A pump head has two valve ports, and only one is on a tyre valve at a time. This part must shut the other by itself, whichever it is, and leave both open when there is no pressure.
- Datum: the point midway between two facing seats. Each is a 2.2 mm hole in a flat wall, 2.4 mm to either side.
- The chamber between them runs from 2.4 mm in front of datum to 5.0 mm behind, and from 2.5 mm below to 4.6 mm above.
- Its top is open and must be closed airtight. From 4.6 mm up, the opening widens to 5.4 x 8.0 mm with round corners and is 2.3 mm deep; a wall 0.1 to 0.2 mm away then covers it, and slides 2 mm along it as the head is locked on a valve or freed.
- Air enters the chamber at up to 6 bar.
- 200,000 a year.

Escaping air can do the switching if something light hangs between the seats. I make a 4 mm ball on a 1 mm stalk, in one piece with the stopper that closes the chamber, all in NBR, so one moulding both seals and springs back.

The ball moves 0.73 mm to touch either seat. Bending so thin a stalk that far takes roughly 0.005 N. On the 3.8 mm² of a seat that is a pressure difference near 0.01 bar, so the first air that escapes draws the ball over. At 6 bar it is held with 2.3 N. When the pressure goes, the stalk returns it to the middle.

The stopper is 5.8 x 8.4 mm, 0.2 mm a side larger than its opening, and is pressed in flush. The wall above keeps it there: at 6 bar the air pushes it with up to 25 N and can lift it the 0.1 to 0.2 mm to that wall, which leaves at least 2.1 mm of it in the opening. The wall then rubs it as the head is freed, so its top must have silicone grease at assembly; how it wears is still to be tried. It is compression moulded, parted through the stalk, so the flash line stays off the two sides of the ball that seat.

CAD program (FreeCAD, mm):

```python
"""Selector ball. Its stalk holds it midway between the seats, until the air that escapes by the empty port sucks it on to that one. Its root is the chamber's stopper.

The origin is 3.8 mm in front of the brief's datum and 1.4 mm above it. X runs from seat to seat, Y to the rear and Z up.
"""

import FreeCAD as App
import Part
from FreeCAD import Vector

POCKET = 11.2
PLATE_PLAY = 0.1
SELECTOR_D = 4
SELECTOR_Y = 3.8
SELECTOR_Z = -1.4
SELECTOR_STALK = 1
SEAT_X = 2.4
CHAMBER, STOPPER_Z, STOPPER_FIT = (1.4, 8.8), 3.2, 0.2
PLATE_T = POCKET - 2 * PLATE_PLAY


def chamber(grow=0):
    """Plan of the selector's chamber."""
    # The corners of this rectangle are the centres of the rounded corners
    x = SEAT_X - 1
    y0, y1 = CHAMBER[0] + 1, CHAMBER[1] - 1
    core = Part.makePolygon(
        [
            Vector(-x, y0, 0),
            Vector(x, y0, 0),
            Vector(x, y1, 0),
            Vector(-x, y1, 0),
            Vector(-x, y0, 0),
        ]
    )
    return Part.Face(core).makeOffset2D(1 + grow)


stopper = (
    chamber(0.3 + STOPPER_FIT)
    .translated(Vector(0, 0, STOPPER_Z))
    .extrude(Vector(0, 0, PLATE_T / 2 - STOPPER_Z))
)
centre = Vector(0, SELECTOR_Y, SELECTOR_Z)
ball = Part.makeSphere(SELECTOR_D / 2, centre)
stalk = Part.makeCylinder(SELECTOR_STALK / 2, STOPPER_Z - SELECTOR_Z, centre)

result = stopper.fuse(stalk).fuse(ball).removeSplitter()
Part.show(result)
```
